A 6 m floor track for a welding robot stands on eight cross members, 480 a year. Each one ties the two main beams together and carries them on adjustable feet. Datum: the member's middle and its top face.

- Two square beams, 150 wide with R16 corners, are welded on top, centred 272 either side of the middle. A 100 wide tie lies between them.
- At 400 either side of the middle, an M20 jack screw works in the member and bears on a floor pad.
- M16 anchor rods stand 60 either side of each jack screw, along the track. Their floor holes are drilled through the member with an 18 mm drill.
- Worst load at one jack screw: 11 kN upward.
- Room: 1,000 across the track, 250 along it.
- Workshop floor, with dust and spatter.

The load path is short: from the edge of the beam's flat underside, at 331, to the jack screw at 400. Over those 69 mm, 11 kN makes 759 N m. A flat plate 190 wide and 20 thick has a section modulus of 12.7 cm³, so it sees 60 MPa, far below the yield of S355. No ribs are needed.

The 20 mm also gives the M20 thread one diameter of engagement, so no nut has to be welded on. The plate is 900 long, which leaves 50 beyond the jack screw. Its width leaves 25 outside each anchor hole.

Anchor holes of 20 let the 18 mm drill pass with 1 mm a side. Everything lies in one plane, so the plate is laser cut, with R25 corners, and only the two jack holes are tapped afterwards.

CAD program (CadQuery, mm):

```python
"""Cross plate."""

import cadquery as cq

CROSS_PLATE = (190, 900, 20)
BOLT_Y = 400
STUD_PITCH = 120
ANCHOR_HOLE = 20

JACK_HOLES = [(0, -BOLT_Y), (0, BOLT_Y)]


def make_cross_plate():
    return (
        cq.Workplane("XY")
        .rect(*CROSS_PLATE[:2])
        .extrude(-CROSS_PLATE[2])
        .edges("|Z")
        .fillet(25)
        .faces(">Z")
        .workplane(origin=(0, 0, 0))
        .pushPoints(JACK_HOLES)
        .hole(20)
        .faces(">Z")
        .workplane(origin=(0, 0, 0))
        .rarray(STUD_PITCH, 2 * BOLT_Y, 2, 2)
        .hole(ANCHOR_HOLE)
    )


result = make_cross_plate()
```
